At each end of a drill's gearbox a cover holds the spindle's bearing in and the oil too. 40 a year.

- Spindle: 150 mm across, up to 150 rpm.
- The taper roller bearing's outer ring is 225 across, with an opening of 198 at its back. It lies 2 mm deep in a 225 bore in a 50 mm steel plate.
- The cover must press on that ring and take up to 95 kN of drilling thrust outward.
- A 1 mm shim under the cover is chosen at fitting, to set the bearings' play. It is bedded in anaerobic flange sealant, which keeps the oil in at this joint.
- Shaft seal: 150 × 180 × 15.
- Motors beside the spindle leave a circle of 286 free.
- Grit and water outside, oil inside.

Everything here is round and shares one axis, so the cover is turned, from a forged S355 ring.

A spigot, 224.8 across, enters the bore. It is 3 long: 2 to reach the bearing ring and 1 for the shim. It presses on the ring's back, round a recess 200 across and 8 deep, the room that bearing makers ask for here: the rollers and their cage turn in the ring's 198 opening. A recess 194 across and 4 deep would leave a lip 2 mm in over that opening, and only half the depth. 3 mm of steel stay behind the seal. The seal's seat, 180 across and 16 deep, opens outward, so a worn seal can be reached without taking off the cover. Behind it the bore is 156, 3 clear of the spindle.

The flange is 272, inside the motors' 286. Eight M10 screws on a 248 circle take 95/8 = 12 kN each, or 205 MPa, low for class 10.9. The thrust acts about 18 mm inside the screws and bends the 13 mm rim with some 90 MPa. The middle is 24 thick to hold the seal.

CAD program (OpenSCAD, mm):

```openscad
// Bearing cover.

$fn = 360;

CLEAR_10 = 11;
CASE_T = 50;
BEARING_D = 225;
BEARING_W = 48;
COVER_D = 272;
COVER_T = 24;
COVER_RIM = 13;
COVER_CIRCLE = 248;
SEAL_D = 180;
SEAL_W = 15;
SHIM_T = 1;
eps = 0.01;

function spoke(r, angle) = [r * cos(angle), r * sin(angle)];

function circle_of(count, d, start = 0) =
    [for (k = [0 : count - 1]) spoke(d / 2, start + 360 * k / count)];

// Revolves a profile of (r, z) about z.
module turn(profile) {
    rotate_extrude() polygon(profile);
}

module holes(points, d, depth) {
    for (p = points)
        translate([p[0], p[1], -eps])
            cylinder(d = d, h = depth + 2 * eps);
}

COVER_HOLES = circle_of(8, COVER_CIRCLE, 22.5);
SPIGOT_L = SHIM_T + CASE_T - BEARING_W;
// room for the bearing's rollers and cage, from the spigot's end
RECESS_D = 200;
RECESS_DEPTH = 8;
BEARING_COVER = [
    [RECESS_D / 2, -SPIGOT_L],
    [BEARING_D / 2 - 0.6, -SPIGOT_L],
    [BEARING_D / 2 - 0.1, 0.5 - SPIGOT_L],
    [BEARING_D / 2 - 0.1, 0],
    [COVER_D / 2, 0],
    [COVER_D / 2, COVER_RIM],
    [110, COVER_RIM],
    [110, COVER_T - 2],
    [108, COVER_T],
    [SEAL_D / 2 + 1, COVER_T],
    [SEAL_D / 2, COVER_T - 2],
    [SEAL_D / 2, COVER_T - SEAL_W - 1],
    [78, COVER_T - SEAL_W - 1],
    [78, RECESS_DEPTH - SPIGOT_L],
    [RECESS_D / 2, RECESS_DEPTH - SPIGOT_L]
];

difference() {
    turn(BEARING_COVER);
    holes(COVER_HOLES, CLEAR_10, COVER_RIM);
}
```
